- One of a pair that holds the foot of the cylinder that tilts a harvester head.
- The cylinder's pin is 35 mm thick. Its axis lies 74.5 mm behind the 10 mm back plate to which the lug is joined.
- That plate ends 30 mm above the pin's axis. On its other side two 12 mm gussets stiffen it, at 41 to 53 mm and 123 to 135 mm below the axis.
- The cylinder's eye is 46 mm wide and runs between the two lugs.
- Load: 70 kN on each lug. With the head upright it points down, 9° toward the plate. As the head tips, it swings through the plate's direction to 43° above it.
- Repeated for every tree, outdoors, among branches.
- Quantity: 300 a year.

The push acts 74.5 mm away from the back plate, so the foot has to be long. It starts at the plate's top edge and runs 160 mm down, which puts its middle 50 mm below the pin. With 15 mm wear plate its section modulus is 15 x 160² / 6 = 64,000 mm³. The worst push is the one 43° above the plate's direction, with 51.2 kN toward the plate and 47.7 kN up. Both bend the foot the same way: (51.2 kN x 50 mm + 47.7 kN x 74.5 mm) / 64,000 mm³ = 96 MPa. The direct pressure of 51.2 kN / (15 x 160 mm) = 21 MPa brings its upper end to 117 MPa. With the head upright the push bends the foot the other way, with 72 MPa, so its weld goes right through and the toes are ground.

The foot's upper end matters most for fatigue. With the head upright the direct pressure is only 5 MPa, so between the two pushes the stress there swings by 117 + (72 - 5) = 184 MPa, and at the lower end by (96 - 21) + (72 + 5) = 152 MPa. The lower end stops 130 mm below the pin, right over the lower gusset, and ends blunt, 30 mm high with a 15 mm corner. A point there would gather the push in one spot.

Round the pin the eye has a radius of 40 mm, which leaves 22.5 mm beside the hole. The pin presses with 70 kN / (35 x 15 mm) = 133 MPa.

The outline is flat, so the laser cuts it. The hole is drilled and reamed in line with the other lug's after welding.

CAD program (CadQuery, mm):

```python
"""Tilt lug. Its foot ends blunt over the lower gusset, so that the push doesn't gather in a point.

The pin's axis is the z axis; x points down, and y away from the back plate.
"""

import math
import cadquery as cq

PLATE = 10
STOUT = 15
BACK_Y = -140
BACK_TOP = 655
BACK_FACE = BACK_Y - PLATE
TILT_LUG_Z = 495
TILT_LUG_TOE = 30
TILT_Y = -190
TILT_Z = 745
TILT_LEVER = 125
TILT_LEVER_ANGLE = 164
TILT_RAM_PIN = 35
EYE_RADIUS = 40
TOE_RADIUS = 15


def polar(radius, angle, centre=(0, 0)):
    return centre[0] + radius * math.cos(math.radians(angle)), centre[1] + radius * math.sin(math.radians(angle))


def tangent_angle(point, side):
    """The angle at which a line from point touches the eye, on the side 1 (anticlockwise) or -1 (clockwise)."""
    turn = math.acos(EYE_RADIUS / math.hypot(*point))
    return math.degrees(math.atan2(point[1], point[0]) + side * turn)


TILT_EYE = polar(TILT_LEVER, 90 + TILT_LEVER_ANGLE, (TILT_Y, TILT_Z))

reach, low = BACK_FACE - TILT_EYE[0], TILT_EYE[1] - TILT_LUG_Z
top = (TILT_EYE[1] - BACK_TOP, -reach)
toe = (low, TILT_LUG_TOE - reach)
start = tangent_angle(toe, 1)
end = tangent_angle(top, -1) + 360

plate = (
    cq.Workplane("XY")
    .moveTo(*top)
    .lineTo(low, -reach)
    .lineTo(*toe)
    .lineTo(*polar(EYE_RADIUS, start))
    .threePointArc(polar(EYE_RADIUS, (start + end) / 2), polar(EYE_RADIUS, end))
    .close()
    .extrude(STOUT)
    .edges("|Z").edges(">X").edges(">Y")
    .fillet(TOE_RADIUS)
    .faces(">Z")
    .workplane(origin=(0, 0, 0))
    .hole(TILT_RAM_PIN)
)

result = plate
```
